- Holds the inductive sensor that gives a slewing column its zero position.
- Datum: the slew axis and the top of the base deck, a 20 mm steel plate that is welded and painted with the base.
- Target: a steel block turning with the column. Its end face is at radius 375 mm, between 77 and 127 mm above the deck.
- Sensor: 32 × 20 × 8 mm, 30 g, long side upright, two M3 screws 16 mm apart along it. Its middle belongs 100 mm above the deck, with a gap of 4 mm to the target.
- Shims of 1 to 3 mm behind the sensor set the gap; 2 mm is nominal.
- Polyurethane buffers on the block sweep out to radius 376 mm. The deck ends at radius 412 mm in this direction.
- Load: the sensor, its lead and an accidental push of 20 N. Dusty hall.
- 60 a year.

The sensor needs a steady upright face at radius 389 mm: 375 to the target, 4 of gap, 8 of sensor and 2 of shim. A piece of 20 × 8 flat bar does that. It is as wide as the sensor, and its 8 mm depth ends at radius 397, inside the deck's edge.

The bar is S235, sawn to 125 mm and welded to the deck, so the post has no screws of its own to work loose. Two M3 threads go right through it at 92 and 108 mm, which puts the sensor's middle at 100. The top stands 9 mm above the sensor.

A 20 N push at sensor height bends it by 20 × 100³ / (3 × 210,000 × 853) = 0.04 mm, which is nothing against a 4 mm gap. Sawing and two tapped holes are all the work it needs before it joins the base for paint.

The model, in CadQuery:

```python
"""Sensor post. The origin is the middle of its foot, on top of the deck at radius 393; the slew axis lies towards -X."""

import cadquery as cq

SENSOR_POST = (8, 20, 125)
HOME_Z = 100
SENSOR_SCREWS = [(-8, 0), (8, 0)]

post = (
    cq.Workplane("XY")
    .box(*SENSOR_POST, centered=(True, True, False))
    .copyWorkplane(cq.Workplane("ZY", origin=(-SENSOR_POST[0] / 2, 0, HOME_Z)))
    .pushPoints(SENSOR_SCREWS)
    .hole(3)
)

result = post
```
